- Holds the mast of a quadcopter's satellite antenna and compass upright on the deck.
- Datum: the deck's top face, on the mast's axis.
- Deck: 1.5 mm laminate with two 3.4 mm holes at 6.2 mm either side of the axis. A key reaches them from below only.
- Mast: a 4 mm carbon rod, square to the deck.
- Load: antenna, rod and fittings weigh 35 g, taken as acting 160 mm above the deck. Allow three times their weight in any direction.
- Outdoors, dry weather, steady vibration from the rotors.
- 200 a year.

Three times 35 g is 1.03 N, and at 160 mm it gives 165 N mm at the deck. That is small, so I print the foot in PA12 and need no tool for 200 a year.

The rod must not wobble, so its socket is 22 mm deep. I drill it to 4.2 mm after printing, which leaves 0.1 mm all round for adhesive, and countersink the mouth slightly.

The base is 20 mm across. Pushed across the line of the holes, the foot tips about its rim, 10 mm away: 165/10 = 16.5 N, shared by two screws. Thread-forming screws come up from below into 2.3 mm pilots, 9.5 mm deep. Almost 3 mm of nylon remains between each pilot and the socket.

Above the base the body narrows to 6.6 mm. Four ribs, 2 mm thick, carry the bending from this slim neck into the wide base without a solid lump.

The part in build123d (millimetres):

```python
"""Mast foot."""

from build123d import *

MAST_D = 4
MAST_FOOT_H = 29.5
MAST_BOLT = 6.2
MAST_SOCKET = 22
MAST_BORE = MAST_D + 0.2
LOW = (Align.CENTER, Align.CENTER, Align.MIN)


def section(points):
    """Half the section of a round piece, as (radius, z)."""
    with BuildSketch(Plane.XZ) as half:
        with BuildLine():
            Polyline(*points, close=True)
        make_face()
    return half.sketch


with BuildPart() as foot:
    revolve(section([(0, 0), (10, 0), (10, 10), (9, 11.5), (4.6, 13), (3.3, MAST_FOOT_H), (0, MAST_FOOT_H)]), Axis.Z)
    for plane in (Plane.XZ, Plane.YZ):
        with BuildSketch(plane):
            Polygon((-7.5, 11), (7.5, 11), (7.5, 15), (3.5, MAST_FOOT_H - 1), (-3.5, MAST_FOOT_H - 1), (-7.5, 15), align=None)
        extrude(amount=1, both=True)
    with Locations((0, 0, MAST_FOOT_H)):
        CounterSinkHole(MAST_BORE / 2, MAST_BORE / 2 + 0.3, MAST_SOCKET, 90)
    with Locations((-MAST_BOLT, 0), (MAST_BOLT, 0)):  # pilots for the screws
        Cylinder(1.15, 9.5, align=LOW, mode=Mode.SUBTRACT)

result = foot.part
```
